Six of these and six mirrored ones go into each motor, 7,200 of each a year. One coil magnetises two neighbouring stator teeth in opposite directions.

The teeth are 15° apart. Over their insulation they are 2.4 mm wide, and wire can lie on them between radius 23.7 and 33.85 mm; the slot's mouth is 2 mm. Heights start at the core's lower face. The core ends at 10.15, a rotor spins below at -3, and a circuit board lies from 13.5 to 14.5. Within radius 25.3 mm the housing's underside is at 13. The board has a 1.4 mm hole for each end, 33.1 mm out along each tooth and 1.75 mm to the same side of its middle.

Current is 10 A steady and 25 A for short peaks. Four coils in series form a phase, whose wire should stay under 50 milliohms.

Using one wire for both teeth saves two solder joints. It starts at the board, winds inward along the first tooth, crosses over at the root and winds back out along the second, the other way round. Both ends so finish at the outside, under their holes.

The wire is copper of 1.06 mm, 1.1 mm over its enamel, which still passes the slot's mouth. Eight turns at a pitch of 1.15 mm fill the tooth's length. Sixteen turns take about 0.5 m, so a phase has 2 m and 0.0175 × 2 / 0.88 = 40 milliohms cold.

The wire lies 1.75 mm from the tooth's middle and turns over the core's ends in half circles of that radius. They stand out 2.35 mm at most, which leaves 0.65 mm to the rotor and 0.5 mm to the housing. The ends rise 0.5 mm through the board for soldering.

The part in FreeCAD (millimetres):

```python
"""Coil. One wire, wound inward along the tooth on +x and back out along the next; both ends rise through the board. The core's lower face lies at z = 5."""

import math
import FreeCAD as App
import Part
from FreeCAD import Vector

TEETH = 24
STATOR_Z = 5
SHEETS, SHEET_T = 29, 0.35
STACK = SHEETS * SHEET_T
COIL_WIRE, COIL_R, COIL_PITCH, COIL_TURNS, COIL_X = 1.1, 1.75, 1.15, 8, 24.5
COIL_LINK_X = 24.25  # where the wire crosses to the next tooth
COIL_LEG_Z = 20


def polar(radius, angle):
    return radius * math.cos(math.radians(angle)), radius * math.sin(math.radians(angle))


def turned(point, angle):
    return polar(math.hypot(*point), math.degrees(math.atan2(point[1], point[0])) + angle)


TOOTH_ANGLE = 360 / TEETH
TOOTH_LEGS = [(COIL_X + k * COIL_PITCH / 2 if k else COIL_LINK_X, (-1) ** k * COIL_R) for k in range(2 * COIL_TURNS)]  # from the root outward
COIL_LEGS = TOOTH_LEGS[::-1] + [turned(leg, TOOTH_ANGLE) for leg in TOOTH_LEGS]

up = Vector(0, 0, 1)
path = []
here = Vector(*COIL_LEGS[0], COIL_LEG_Z)
for k, legs in enumerate(zip(COIL_LEGS, COIL_LEGS[1:])):
    z, way = (STATOR_Z + STACK, up) if k % 2 else (STATOR_Z, up * -1)
    start, end = (Vector(*leg, z) for leg in legs)
    path.append(Part.LineSegment(here, start))
    if k == len(TOOTH_LEGS) - 1:  # over to the next tooth
        across = (end - start).normalize() * COIL_R
        rise = way * COIL_R
        link_start, link_end = start + across + rise, end - across + rise
        path.append(Part.Arc(start, start + across + (rise - across) * math.sqrt(0.5), link_start))
        path.append(Part.LineSegment(link_start, link_end))
        path.append(Part.Arc(link_end, end - across + (rise + across) * math.sqrt(0.5), end))
    else:
        middle = (start + end) * 0.5 + way * ((end - start).Length / 2)
        path.append(Part.Arc(start, middle, end))
    here = end
path.append(Part.LineSegment(here, Vector(*COIL_LEGS[-1], COIL_LEG_Z)))

spine = Part.Wire([curve.toShape() for curve in path])
profile = Part.Wire([Part.Circle(Vector(*COIL_LEGS[0], COIL_LEG_Z), up, COIL_WIRE / 2).toShape()])
coil = spine.makePipeShell([profile], True, False)

result = coil
Part.show(result)
```
